Cover the front of the robot's carriage, where cables leave the cable chain, and carry the chain's moving end.

Datum: the carriage's centre plane, the front face of its aluminium block, and the top of the chain's end bracket. The block is 54 mm wide and stands 12 to 59 mm above the bracket. It has M4 threads 51 mm up: on the left 7, 22 and 42 mm behind its face, on the right 7 and 22. The bracket has two M3 threads 15 mm in front of the block, 13 and 23 mm left of centre. The chain is 27 mm wide.

Five cables up to 6 mm thick loop up in front and go in to a notch in the block's underside, 32 mm wide, whose roof is 29 mm above the bracket. Some need a clip outside.

On an overrun, a 16 mm plunger strikes either side with about 0.7 kN, 12 mm behind the block's face and 19 mm up. 300 a year.

The plungers need backing, so the sides lie flat against the block: 54 mm inside, 58 outside. A blow then goes through the sheet into solid aluminium. I use 2 mm DC01, laser-cut, bent and powder-coated black.

The section is a U, open above and behind, with its front 31 mm ahead of the block. The left side runs far back and takes three screws. The right ends 60 mm behind the front and takes two. That short side lets the press brake bend the long one after it.

At the foot a tab, bent back under the front, lies on the chain's bracket and has two 3.4 mm holes. It is bent first, while the sheet is still open.

The cables pass a slot of 19 × 36 mm in the front, ahead of the block's notch. Its 8 mm corners suit a rubber edge strip. A 4.2 mm hole beside it takes a pressed-in M3 nut for the clip.

The model, in OpenSCAD:

```openscad
/*
Hood. Seen from the front, +x is right, +y is back and +z is up.

x = 0 is the carriage's centre plane, the block's front face is at y = -112, and the top of the chain's bracket is at z = CHAIN_TOP, 126.8.
*/

$fn = 96;
eps = 0.01;

CLEAR_3 = 3.4;  // ISO 273, medium
CLEAR_4 = 4.5;
CLINCH_3 = 4.2;  // self-clinching nut: hole

REACH = 274;
SHEET = 2;
CHAIN_PITCH = 26;
CHAIN_H = 22;
CHAIN_Y = -127;
CHAIN_START = [-318, -1];
CHAIN_BEND = 7;
CHAIN_END_SCREWS = [21, 31];
HOOD_HALF = 29;
HOOD_FRONT = -143;
HOOD_SCREWS = [for (y = [-105, -90, -70]) [y, 178]];
CLIP_AT = [6, 174];
HOOD_SLOT = [[-21, -2], [135, 171]];
HOOD_SLOT_R = 8;
HOOD_SHORT_SIDE = -83;  // the right side ends here, so that the press brake can bend the left one after it
HOOD_SIDE = [
    [-150, 205], [-79, 205, 20], [-30, 180, 4], [-33, 172, 2], [-62, 172, 4],
    [-70, 160, 4], [-88, 160, 4], [-88, 134, 4], [-150, 134]
];

// The chain's ends lie above each other, CHAIN_BEND links of a half turn apart.
CHAIN_TOP = CHAIN_START[1] + CHAIN_PITCH / sin(90 / CHAIN_BEND) + CHAIN_H / 2;
HOOD_TAB_SCREWS = [for (s = CHAIN_END_SCREWS) [CHAIN_START[0] + REACH + s, CHAIN_Y]];

function xy(p) = [p[0], p[1]];
function unit(v) = v / norm(v);

// The arc that rounds corner p between its neighbours a and b.
function rounded(a, p, b, r) =
    let (
        u = unit(a - p),
        v = unit(b - p),
        w = unit(u + v),
        half = acos(u * v) / 2,
        centre = p + w * r / sin(half),
        middle = atan2(-w[1], -w[0]),
        swing = (90 - half) * sign(u[1] * v[0] - u[0] * v[1]),
        n = ceil($fn * (90 - half) / 180)
    )
    [for (i = [0:n]) let (t = middle + swing * (2 * i / n - 1)) centre + r * [cos(t), sin(t)]];

// A polygon; a third number in a corner is its radius.
module outline(corners) {
    n = len(corners);
    polygon([
        for (i = [0:n - 1])
            let (c = corners[i])
            each len(c) < 3
                ? [c]
                : rounded(xy(corners[(i + n - 1) % n]), xy(c), xy(corners[(i + 1) % n]), c[2])
    ]);
}

module panel(first, second, radius) {
    outline([
        [first[0], second[0], radius], [first[1], second[0], radius],
        [first[1], second[1], radius], [first[0], second[1], radius]
    ]);
}

// Drawn in (y, z); it extrudes from x toward +x.
module end_view(x, length) {
    translate([x, 0, 0]) rotate([90, 0, 90]) linear_extrude(length) children();
}

// Drawn in (x, z); it extrudes from y toward -y.
module front_view(y, length) {
    translate([0, y, 0]) rotate([90, 0, 0]) linear_extrude(length) children();
}

// Front and sides, bent at an inner radius of one thickness.
module shell() {
    inside = HOOD_HALF - SHEET;
    difference() {
        intersection() {
            translate([0, 0, CHAIN_TOP])
                linear_extrude(90)
                    outline([
                        [-HOOD_HALF, 0], [-HOOD_HALF, HOOD_FRONT, 2 * SHEET],
                        [HOOD_HALF, HOOD_FRONT, 2 * SHEET], [HOOD_HALF, 0],
                        [inside, 0], [inside, HOOD_FRONT + SHEET, SHEET],
                        [-inside, HOOD_FRONT + SHEET, SHEET], [-inside, 0]
                    ]);
            end_view(-HOOD_HALF - eps, 2 * HOOD_HALF + 2 * eps) outline(HOOD_SIDE);
        }
        translate([0, HOOD_SHORT_SIDE, CHAIN_TOP])
            cube([HOOD_HALF + eps, -HOOD_SHORT_SIDE + eps, CHAIN_TOP]);
    }
}

// The tab that lies on the chain's bracket.
module tab() {
    translate([0, 0, CHAIN_TOP]) {
        end_view(-24, 48)
            outline([
                [HOOD_FRONT, 140 - CHAIN_TOP], [HOOD_FRONT, 0, 2 * SHEET],
                [-113, 0], [-113, SHEET],
                [HOOD_FRONT + SHEET, SHEET, SHEET], [HOOD_FRONT + SHEET, 140 - CHAIN_TOP]
            ]);
        translate([-HOOD_HALF, HOOD_FRONT + 8, 0])
            cube([HOOD_HALF - 20, -113 - HOOD_FRONT - 8, SHEET]);
    }
}

difference() {
    union() {
        shell();
        tab();
    }
    end_view(-HOOD_HALF - eps, 2 * HOOD_HALF + 2 * eps)
        for (p = HOOD_SCREWS) translate(p) circle(d = CLEAR_4);
    for (p = HOOD_TAB_SCREWS)
        translate([p[0], p[1], CHAIN_TOP - eps]) cylinder(d = CLEAR_3, h = SHEET + 2 * eps);
    front_view(HOOD_FRONT + SHEET + eps, SHEET + 2 * eps) {
        translate(CLIP_AT) circle(d = CLINCH_3);
        panel(HOOD_SLOT[0], HOOD_SLOT[1], HOOD_SLOT_R);
    }
}
```
